An inflatable cushion lifts a weak arm by pressing on a curved plate at the inner side of the upper arm. We need the soft layer between that plate's load sensor and the arm's strap.

Take the strap's outer face as the datum. It is a cylinder of 54 mm radius with its axis along the arm. The strap and a strip beside it give 52 mm of webbing along the arm to lie on. The sensor and the plate above it both measure 80 mm round the arm and 52 mm along it, with corners of 8 mm radius. The push is 50 N at the rated lift, and the mean pressure may not pass 15 kPa. The layer must not creep sideways as the arm moves. Needed: 20 a year.

Pressure settles the area. The pad is curved, so the push counts over its chord, 2 × 55.5 × sin 41.3° = 73 mm, and not over the 80 mm of its arc. 50 N over 73 × 52 mm is 13 kPa. That is within the 15 kPa, but with little to spare, so the pad has to carry over the plate's whole face. A smaller one would also leave the plate's rim to dig in.

I cut it from foam sheet, 3 mm thick, with the plate's outline and 8 mm corners. Foam evens out the webbing's weave and the joint between strap and strip. It bends round the arm by hand, so it needs no moulded shape: the flat 80 mm becomes an arc of about 83° at 55.5 mm mean radius.

Glue on both faces keeps it from creeping. A thicker pad would put the plate further out and let it rock under the cushion's push.

The model, in build123d:

```python
"""Arm pad. The origin lies on the axis of the strap's 54 mm cylinder, midway along the pad; Z runs along the arm, and the pad lies toward -Y."""

import math
from build123d import *

WEB_T = 1
ARM_PLATE = (80, 52)
PLATE_T = 3
PLATE_R = 8
PAD_T = 3
DIELECTRIC_T = 2
ARM_ELECTRODE = (25, 48)
ELECTRODE_T = 0.5
ELECTRODE_R = 4
CUFF_R = 54
FORK_ZIP = (8, 60)
FORK_ZIP_T = 1.7
SENSOR_T = 2 * ELECTRODE_T + DIELECTRIC_T
STACK = PAD_T + SENSOR_T + PLATE_T


def toward(heading):
    return complex(math.cos(math.radians(heading)), math.sin(math.radians(heading)))


def after(point, heading, length, turn):
    chord = 2 * length / math.radians(turn) * math.sin(math.radians(turn / 2)) if turn else length
    return point + toward(heading + turn / 2) * chord, heading + turn


def outside(run, gap):
    """The run that lies that far to the right of another."""
    point, heading, steps = run
    return point + toward(heading - 90) * gap, heading, [(length + gap * math.radians(turn), turn) for length, turn in steps]


def section_of(run, thickness):
    with BuildSketch() as section:
        with BuildLine():
            ends = []
            for edge in (outside(run, thickness / 2), outside(run, -thickness / 2)):
                here = edge[:2]
                for length, turn in edge[2]:
                    points = [(p.real, p.imag) for p, _ in (here, after(*here, length / 2, turn / 2), after(*here, length, turn))]
                    ThreePointArc(*points) if abs(turn) > 0.02 else Line(points[0], points[2])
                    here = after(*here, length, turn)
                ends.append([(p.real, p.imag) for p in (edge[0], here[0])])
            for a, b in zip(*ends):
                Line(a, b)
        make_face()
    return section.sketch


CURVED = {  # what lies round the arm: its size in the flat, its thickness, its corners' radius, and its height in the stack
    "arm_pad": (ARM_PLATE, PAD_T, PLATE_R, 0),
    "arm_electrode": (ARM_ELECTRODE, ELECTRODE_T, ELECTRODE_R, PAD_T),
    "arm_dielectric": (ARM_PLATE, DIELECTRIC_T, PLATE_R, PAD_T + ELECTRODE_T),
    "arm_plate": (ARM_PLATE, PLATE_T, PLATE_R, PAD_T + SENSOR_T),
    "fork_zip": (FORK_ZIP, FORK_ZIP_T, 1, STACK + WEB_T),
}


def curved_run(name):
    (width, _), thickness, _, height = CURVED[name]
    radius = CUFF_R + height + thickness / 2
    turn = math.degrees(width / radius)
    return toward(-90 - turn / 2) * radius, -turn / 2, [(width, turn)]


name = "arm_pad"

(width, length), thickness, radius, _ = CURVED[name]
with BuildPart() as part:
    extrude(section_of(curved_run(name), thickness), length / 2, both=True)
    fillet([e for e in part.edges() if abs(e.length - thickness) < 0.01], radius)

result = part.part
```
